Some stations on a gas panel stay empty until a sensor is bought. Until then something must carry the gas across the station and seal it.

- The station offers two upward ports, at the centre and 7.75 mm to one side. Gas must pass from one to the other.
- Each port has a metal C-seal, which needs a recess 7.4 mm wide and 0.6 mm deep with an unbroken floor around a 4.6 mm bore.
- Four M4 socket screws hold the part, at ±10.9 mm in both directions. They are 12 mm long, and the threads below need about 5 mm of them. Their 7 mm heads must be reached from above.
- Neighbouring parts start 16.25 mm from the centre on every side. A tube crosses 27 mm above some stations.
- Clean process gas, vacuum to 10 bar.
- 6,900 a year.

The link between the ports has to be drilled through the ports, since any other entry would need a plug. A 4.6 mm riser goes up from the centre port. A 3 mm hole slants from the side port to meet it at a height of 10 mm, about 40 degrees from vertical. It starts at the centre of the recess floor and stays inside the 4.6 mm bore, so the sealing face is whole.

That meeting point is higher than the base needs to be. The base is therefore a 28.5 mm square, 7 mm thick, which leaves 5 mm of each screw for the threads. Only a 19 mm round boss rises to 14 mm. It leaves 1.6 mm of metal over the riser's drill point and clears the screw heads by 2.4 mm.

The cap is milled from 316L bar and electropolished.

CAD program (CadQuery, mm):

```python
"""Jumper cap. Carries the gas across a station that is kept for a sensor."""

from math import radians, tan
import cadquery as cq

BASE, BASE_T, BOLT, PORT, BORE, SEAL_D, SEAL_DEEP = 28.5, 7, 10.9, 7.75, 4.6, 7.4, 0.6
CLEAR_M4 = 4.5
POINT = tan(radians(31))  # a drill's point, per mm of radius
PILOT = 2
VEE_D = 3
CAP_CORNER = 1.2
BOSS_D, BOSS_H, RISER_END = 19, 14, 10
TWIN_H = 25
CORNERS = [(u, v) for u in (-1, 1) for v in (-1, 1)]
SINGLE = dict(ports=(0, PORT), screws=[(u * BOLT, v * BOLT) for u, v in CORNERS])


def drilled(at, along, d, depth):
    drill = (
        cq.Workplane("XZ")
        .polyline([(0, 0), (d / 2, 0), (d / 2, depth), (0, depth + d / 2 * POINT)])
        .close()
        .revolve(360, (0, 0, 0), (0, 1, 0))
    )
    place = cq.Plane(origin=at, normal=along).location
    return cq.Workplane(obj=drill.val().moved(place))


def slant(start, end):
    """A slanted hole between two points (x, z): at, along, d, depth."""
    way = cq.Vector(end[0] - start[0], 0, end[1] - start[1])
    return (start[0], 0, start[1]), way.normalized().toTuple(), VEE_D, way.Length + 0.3


def cap_passage():
    return slant((PORT, SEAL_DEEP), (0, RISER_END))


def base_holes(ports, screws):
    """Screw holes and seal recesses of a component."""
    holes = cq.Workplane("XY").pushPoints(screws).circle(CLEAR_M4 / 2).extrude(TWIN_H)
    seals = (
        cq.Workplane("XY")
        .pushPoints([(x, 0) for x in ports])
        .circle(SEAL_D / 2)
        .extrude(SEAL_DEEP)
    )
    return holes.union(seals)


cap = (
    cq.Workplane("XY")
    .box(BASE, BASE, BASE_T, centered=(True, True, False))
    .edges("|Z")
    .chamfer(CAP_CORNER)
    .union(cq.Workplane("XY").circle(BOSS_D / 2).extrude(BOSS_H))
    .faces(">Z")
    .edges()
    .chamfer(1)
    .cut(base_holes(**SINGLE))
    .cut(drilled((0, 0, 0), (0, 0, 1), BORE, RISER_END + 1))
    .cut(drilled((PORT, 0, 0), (0, 0, 1), BORE, PILOT))
    .cut(drilled(*cap_passage()))
)

result = cap
```
